- Leads a suction fan's air to a grille in a robot cleaner's round side wall. Datum: centre of the fan's outlet face, looking along the flow.
- The outlet is a rigid stub, 17 mm wide, 18 high and 4.8 long outside. The duct is glued to it.
- The grille is backed by foam whose inner face is an upright cylinder of 170.4 mm radius. The cylinder's axis lies 73 mm behind the datum and 127 mm to the left.
- The foam reaches from 24 mm below the datum to 11.5 mm above.
- The body shell, with the foam in it, is lowered over fan and duct during assembly and must not catch.
- Warm air from a 55 W fan; the fan's vibration should not reach the shell.
- 300,000 a year.

The flow meets the wall at a slant: on the duct's axis the foam is about 40 mm away and turned some 48° from square. I keep the duct straight and cut its mouth to the wall's curve. A bend would cost pressure, and the slanted mouth spreads the air over about one and a half times the duct's section.

The mouth stops 0.6 to 0.9 mm short of the foam. The shell can then come down past it, and no vibration crosses.

A thermoplastic elastomer suits the other end. It is soft enough to slip over the stub and to damp the fan, yet it is injection moulded like a plastic. The sleeve is 4.5 mm deep and 17.06 × 18.06 mm at its bottom, where a small step stops it against the stub's end. This leaves 0.03 mm a side there and 0.08 mm at the sleeve's open end, so the sleeve doesn't grip: the glue holds it.

From there the passage widens by 1° a side. This is the mould's draft, and it slows the air a little. The walls are 1.4 to 1.8 mm thick.

CAD program (CadQuery, mm):

```python
"""Exhaust duct."""

import math
import cadquery as cq

DRAFT = 1
TALL_DRAFT = 0.6
BODY_R = 175
SKIRT_Z, TOP_Z = 23, 78.5
FAN_AT = (11, -112)
FAN_Z = 45
FAN_HEADING = -17
FAN_OUTLET = (17, 18)
FAN_OUTLET_AT = (30, -23)


def plate(w, h, r):
    return cq.Sketch().rect(w, h).vertices().fillet(r)


def lean(height, taper=TALL_DRAFT):
    return height * math.tan(math.radians(taper))


def drum(inset=0, low=SKIRT_Z, high=TOP_Z):
    """The body's round wall with its draft, or a surface that far inside it."""
    r = lambda z: BODY_R - inset - lean(z - SKIRT_Z)
    return (
        cq.Workplane("XZ")
        .polyline([(0, low), (r(low), low), (r(high), high), (0, high)])
        .close()
        .revolve(360, (0, 0, 0), (0, 1, 0))
    )


def fan_place():
    return cq.Location((*FAN_AT, FAN_Z), (0, 0, 1), FAN_HEADING)


def exhaust_place():
    """The fan's outlet, looking along z."""
    return fan_place() * cq.Location(cq.Plane((*FAN_OUTLET_AT, 11), (0, 1, 0), (1, 0, 0)))


w, h = FAN_OUTLET

# The socket is widest at its mouth, z = -4.5
flare = lean(4.5)
socket = (
    cq.Workplane("XY", origin=(0, 0, -4.5))
    .placeSketch(plate(w + 0.06 + 2 * flare, h + 0.06 + 2 * flare, 2 + flare))
    .extrude(4.5, taper=TALL_DRAFT)
)
bore = (
    cq.Workplane("XY")
    .placeSketch(plate(w - 0.4, h - 0.4, 1.8))
    .extrude(62, taper=-DRAFT)
)
body = cq.Workplane(obj=drum(5).val().moved(exhaust_place().inverse))

result = (
    cq.Workplane("XY", origin=(0, 0, -4.5))
    .placeSketch(plate(w + 3, h + 3, 3.5))
    .extrude(66.5, taper=-DRAFT)
    .cut(socket)
    .cut(bore)
    .intersect(body)
)
```
